This part guides a wafer lift with a stroke of 25 mm, and ties its drive to a hanger plate. Datum: the push rod's axis and the top of the barrel below.

- Barrel: 44 square, bore 28, four M4 threads on a circle of 46, at 45°.
- Push rod: 20 across, in one bronze bush 26 x 30 long.
- Guide rods: two, 10 across, at ±31, each in two bushes 14 x 16 long. Raised, they end at the datum.
- Wipers: 4 high, as wide as the bushes, above each upper bush.
- Ball nut: 24 across, rises inside the barrel and must be stopped 3 below the datum.
- Hanger plate: 29 behind the axis, M5 screws at ±35, heights 16 and 64.

The lift's arm comes down to 80, and a flange stands 32 in front. If the lifting rod, 26 in front, jams, the drive pushes with 1,300 N. Room air; 30 a year.

Three rods must run parallel, so one solid block of 6061-T6 holds all five bushes, and their seats are bored in one set-up.

The block is 51 x 84 and 73 high, which leaves 7 under the lowered arm. That height puts the guides' bushes 53 apart between centres. If the guides alone take the tilt, each bush sees 1,300 N x 26 / 53 / 2 = 320 N, or 2 MPa on 10 x 16. The lower bushes sit flush with the underside, where the raised rods just fill them.

The seats are 0.02 under size, so that the bushes press in. Below its bush the push rod's bore is 21, clear of the rod.

A spigot of 27.9, 3 long, centres the block in the barrel. Its end face is also the nut's upper stop.

The four M4 screws are sunk 41 deep, so a length of 40 reaches the barrel. The rear face has four M5 threads for the plate. Three shallow grooves run down each side.

The part in OpenSCAD (millimetres):

```openscad
// Lift block.

$fn = 96;
eps = 0.01;

CLEARANCE = 4.5;    // M4
COUNTERBORE = 8;    // M4
TAP = 5;            // M5
TAP_DEPTH = 12;     // M5
TIGHT = 0.02;
LEAD_IN = 0.5;
PILOT = 3;
PILOT_PLAY = 0.1;
LARGE_BUSH = [20, 26, 30];  // shaft, outside, length
SMALL_BUSH = [10, 14, 16];
WIPER_H = 4;
RAM_X = -178;
RAM_SIDE = 44;
LIFT_GUIDES = [[0, -31], [0, 31]];
LIFT_BLOCK_Z = 198;
LIFT_BLOCK_H = 73;
LIFT_BLOCK_W = 84;
RAM_SCREWS = circle_of(46, 4, 45);
GROOVE_W = 4;
BLOCK_GROOVES = [for (x = spaced(3, 10)) x - 4];
NUT_ROOM = 28;
BLOCK_SUNK = 41;
LIFT_PLATE_X = -207;
LIFT_PLATE_SCREWS = [for (y = spaced(2, 70), z = [214, 262]) [y, z]];

left = LIFT_PLATE_X - RAM_X;

function circle_of(d, count, start = 0) =
    [for (k = [0 : count - 1]) d / 2 * [cos(start + 360 * k / count), sin(start + 360 * k / count)]];

function spaced(count, pitch) = [for (k = [0 : count - 1]) (k - (count - 1) / 2) * pitch];

module block(x0, x1, y0, y1, z0, z1, r) {
    translate([0, 0, z0])
        linear_extrude(z1 - z0)
            offset(r) offset(delta = -r)
                translate([x0, y0]) square([x1 - x0, y1 - y0]);
}

// A spigot under the block that centres it in a hole of its neighbour.
module pilot(hole) {
    r = (hole - PILOT_PLAY) / 2;
    rotate_extrude()
        polygon([[0, -PILOT], [r - LEAD_IN, -PILOT], [r, LEAD_IN - PILOT], [r, 1], [0, 1]]);
}

// Holes down from the top face.
module drill(points, d, depth) {
    for (p = points)
        translate([p.x, p.y, LIFT_BLOCK_H - depth])
            cylinder(d = d, h = depth + eps);
}

// Reamed or bored seats, with a lead-in.
module ream(points, d, depth) {
    drill(points, d, depth);
    for (p = points)
        translate([p.x, p.y, LIFT_BLOCK_H - LEAD_IN])
            cylinder(r1 = d / 2, r2 = d / 2 + LEAD_IN + eps, h = LEAD_IN + eps);
}

module screw_holes(points, depth, sunk) {
    drill(points, CLEARANCE, depth);
    drill(points, COUNTERBORE, sunk);
}

// Tapped holes in the plate's face, drawn at the thread's major diameter.
module tap(points, d, depth) {
    for (p = points)
        translate([left - eps, p[0], p[1] - LIFT_BLOCK_Z])
            rotate([0, 90, 0])
                cylinder(d = d, h = depth + eps);
}

difference() {
    union() {
        block(left, RAM_SIDE / 2, -LIFT_BLOCK_W / 2, LIFT_BLOCK_W / 2, 0, LIFT_BLOCK_H, 2);
        pilot(NUT_ROOM);
    }

    // shallow grooves down both sides
    for (x = BLOCK_GROOVES, y = spaced(2, LIFT_BLOCK_W))
        translate([x - GROOVE_W / 2, y - GROOVE_W / 2, -eps])
            cube([GROOVE_W, GROOVE_W, LIFT_BLOCK_H + 2 * eps]);

    drill([[0, 0]], LARGE_BUSH[0] + 1, LIFT_BLOCK_H + PILOT + eps);
    ream([[0, 0]], LARGE_BUSH[1] - TIGHT, WIPER_H + LARGE_BUSH[2]);
    ream(LIFT_GUIDES, SMALL_BUSH[1] - TIGHT, LIFT_BLOCK_H + eps);
    screw_holes(RAM_SCREWS, LIFT_BLOCK_H + eps, BLOCK_SUNK);
    tap(LIFT_PLATE_SCREWS, TAP, TAP_DEPTH);
}
```
